- Ties a steel D-ring to the top edge of a padded leg cuff.
- The ring is made of 3 mm wire, with a straight bar 20 mm long inside.
- The cuff's edge is 9.5 mm thick with its binding, which stands 2 mm above the padding. Datum: the padding's edge.
- On the outside, a load webbing lies from 8.4 to 46.4 mm below the datum and can be sewn through.
- Worst pull: 190 N upward on one ring. The ring must swing freely.
- Sweat, dust and washing.
- 1,800 a year, and 600 more in black for a chest panel with the same edge.

A tab on one face would peel and tip the ring, so this one sits astride the edge like a saddle. Its legs leave the bar at 45 degrees, so each carries 190 / (2 × cos 45°) = 134 N, or 7.1 N for each mm of width.

It is a straight length of polyester webbing, 19 mm wide to fit the 20 mm bar, and about 77 mm long. In the middle it forms a bight round the bar with 0.45 mm of play, so the ring swings. From there the legs spread at 45 degrees to either face of the cuff.

Both run about 30 mm down from the padding's edge. On the outside that laps the load webbing by 22 mm, and a box and cross, 23 × 13 mm, joins the legs to it through the cuff. Webbing has finished edges, so cutting to length is all the work. It is cut with a hot knife, which seals the ends against fraying in the wash.

The part in CadQuery (millimetres):

```python
"""Cuff ring tab. A saddle over a panel's bound edge, with the ring's bar in its bight."""

import math
import cadquery as cq

CLOTH = 1  # flame-retardant cotton of 320 g/m2 with its interfacing
LINING = 0.5  # spacer mesh
FOAM = 6  # EVA
PAD = LINING + FOAM + CLOTH
TAPE = 1  # webbing, binding, reflective tape and each half of a hook-and-loop fastener
BINDING_BACK = 2
STITCH_W, STITCH_DEEP = 0.8, 0.3  # the dent that a row of stitches pulls into the cloth; the thread is left out
STITCH_IN = 3
RING_WIRE = 3
RING_TAB_W, RING_TAB_L, RING_PLAY = 19, 32, 0.45


def sin(degrees):
    return math.sin(math.radians(degrees))


def cos(degrees):
    return math.cos(math.radians(degrees))


RING_EYE = RING_WIRE / 2 + RING_PLAY

slope = 45
fall = (PAD / 2 + TAPE - RING_EYE * cos(slope) - TAPE * (1 - cos(slope))) / sin(slope)
start = BINDING_BACK + RING_EYE + (RING_EYE - TAPE) * sin(slope) - fall * cos(slope)
end = start - RING_TAB_L

# centre, inner radius, and the angles between which each bend turns
bends = [
    ((start, -TAPE), TAPE, 90, slope),
    ((BINDING_BACK + RING_EYE, -PAD / 2 - TAPE), RING_EYE, slope, -slope),
    ((start, -PAD - TAPE), TAPE, -slope, -90),
]


def saddle(height):
    """All that lies within the tape's surface at that height off its inner face."""
    profile = cq.Workplane("YZ").moveTo(end, height)
    for (y, z), radius, first, last in bends:
        reach = radius + height
        begin, middle, finish = (
            (y + reach * cos(angle), z + reach * sin(angle)) for angle in (first, (first + last) / 2, last)
        )
        profile = profile.lineTo(*begin).threePointArc(middle, finish)
    return profile.lineTo(end, -PAD - 2 * TAPE - height).close().extrude(RING_TAB_W / 2, both=True)


result = saddle(TAPE).cut(saddle(0))

# The box and cross on the tab's upper leg
box_w = RING_TAB_W - 4 * STITCH_IN + 2 * STITCH_IN
box_l = RING_TAB_L - 3 * STITCH_IN
cross = math.hypot(box_w, box_l)
skew = math.degrees(math.atan2(box_l, box_w))
top = cq.Workplane("XY", origin=(0, start - 2 * STITCH_IN - box_l / 2, TAPE))
for x, y, length, angle in [
    (-box_w / 2, 0, box_l, 90),
    (box_w / 2, 0, box_l, 90),
    (0, -box_l / 2, box_w, 0),
    (0, box_l / 2, box_w, 0),
    (0, 0, cross, skew),
    (0, 0, cross, -skew),
]:
    stitch = top.transformed(offset=(x, y, 0), rotate=(0, 0, angle)).rect(length, STITCH_W).extrude(-STITCH_DEEP)
    result = result.cut(stitch)
```
